Twenty-four coil ends of a servo motor's stator must be joined into three phases and a star point, just behind the winding. Positions are from the motor's axis.

- Coil ends: 1.06 mm wire, 49 mm out along each of twelve teeth (0°, 30°, …) and 3 mm to either side.
- Posts: 1.6 mm, one a tooth, 52 mm out; the part rests on their shoulders.
- Phase leads, 1.5 mm², along the 45° line: (50.5, 3), (45, 0) and (50.5, −3).
- Lead duct: two 1.4 mm pegs at (52.8, ±5.75) on the same line.
- Two 1.4 mm thermistor leads pass the outer edge at 45°.
- A 69 mm rotor passes through the middle; the whole passes a 115 mm bore.
- 4.7 mm of axial room, including solder, as far as the brake's earthed steel plate. Its three ears, 14 mm round, are centred 46 mm out at 105°, 225° and 345°.
- 7.5 A continuous, 25 A peak, 400 V, class F surroundings.
- 4,000 a year.

Crossing wires by hand for 24 ends is slow and easy to get wrong, so a printed circuit makes the joints. It is high-Tg FR4 with four layers of heavy copper: one for each phase and one for the star point.

The ring is 110 mm outside and 74 mm inside, which leaves 2.5 mm round the rotor and in the 115 mm bore. At 1.6 mm thick it leaves 3.1 mm of the axial room, but solder and wire ends can't have it all, for they are bare and live. The coil ends are cut 1 mm above the board. They then stand 2.1 mm below the brake's plate and 2.5 mm to the side of its ears, which makes 3.2 mm of air; a 400 V supply needs 3 mm. The 115 mm bore is the earthed frame's, so the copper in every layer stops 1 mm short of the board's rim, which makes 3.5 mm there.

Coil-end holes are 1.5 mm for 1.06 mm wire, so all 24 can enter together. Lead holes are 1.8 mm. Twelve 1.9 mm holes drop over the posts and locate the board, and two of 1.6 mm take the duct's pegs. A 4.5 mm notch in the rim at 45° lets the thermistor leads by.

The part in CadQuery (millimetres):

```python
"""Connection board."""

import math
import cadquery as cq

SLOTS = 12
TOOTH_ROOT = 51
CAP_OUT_T = 2
POST_AT = TOOTH_ROOT + CAP_OUT_T / 2
POST_D = 1.6
POST_PLAY = 0.3
COIL_END_AT = 49
COIL_END_APART = 6
BOARD_T = 1.6
BOARD_OD = 110
BOARD_ID = 74
BOARD_NOTCH_AT, BOARD_NOTCH_W = 53, 4.5  # the thermistors' leads pass here
COIL_HOLE, LEAD_HOLE = 1.5, 1.8
EXIT_ANGLE = 45
DUCT_AT = 48
FIN_AT = 7.5
FIN_ANGLE = 50
FIN_PEG_D = 1.4
FIN_PEG_PLAY = 0.2


def polar(radius, angle):
    return radius * math.cos(math.radians(angle)), radius * math.sin(math.radians(angle))


def turned(point, angle):
    (c, s), (x, y) = polar(1, angle), point
    return x * c - y * s, x * s + y * c


COIL_ENDS = [turned((COIL_END_AT, way * COIL_END_APART / 2), 360 / SLOTS * k) for k in range(SLOTS) for way in (-1, 1)]
PHASE_PADS = {"U": turned((50.5, 3), EXIT_ANGLE), "V": turned((45, 0), EXIT_ANGLE), "W": turned((50.5, -3), EXIT_ANGLE)}
FIN_PEGS = [polar(FIN_AT, way * FIN_ANGLE) for way in (-1, 1)]
DUCT_PEGS = [turned((DUCT_AT + x, y), EXIT_ANGLE) for x, y in FIN_PEGS]

board = (
    cq.Workplane("XY")
    .circle(BOARD_OD / 2)
    .circle(BOARD_ID / 2)
    .pushPoints(COIL_ENDS)
    .circle(COIL_HOLE / 2)
    .pushPoints(list(PHASE_PADS.values()))
    .circle(LEAD_HOLE / 2)
    .polarArray(POST_AT, 0, 360, SLOTS)
    .circle((POST_D + POST_PLAY) / 2)
    .pushPoints(DUCT_PEGS)
    .circle((FIN_PEG_D + FIN_PEG_PLAY) / 2)
    .extrude(BOARD_T)
)

notch = (
    cq.Workplane("XY")
    .moveTo(*polar(BOARD_NOTCH_AT + BOARD_NOTCH_W / 2, EXIT_ANGLE))
    .circle(BOARD_NOTCH_W / 2)
    .extrude(BOARD_T)
)

result = board.cut(notch)
```
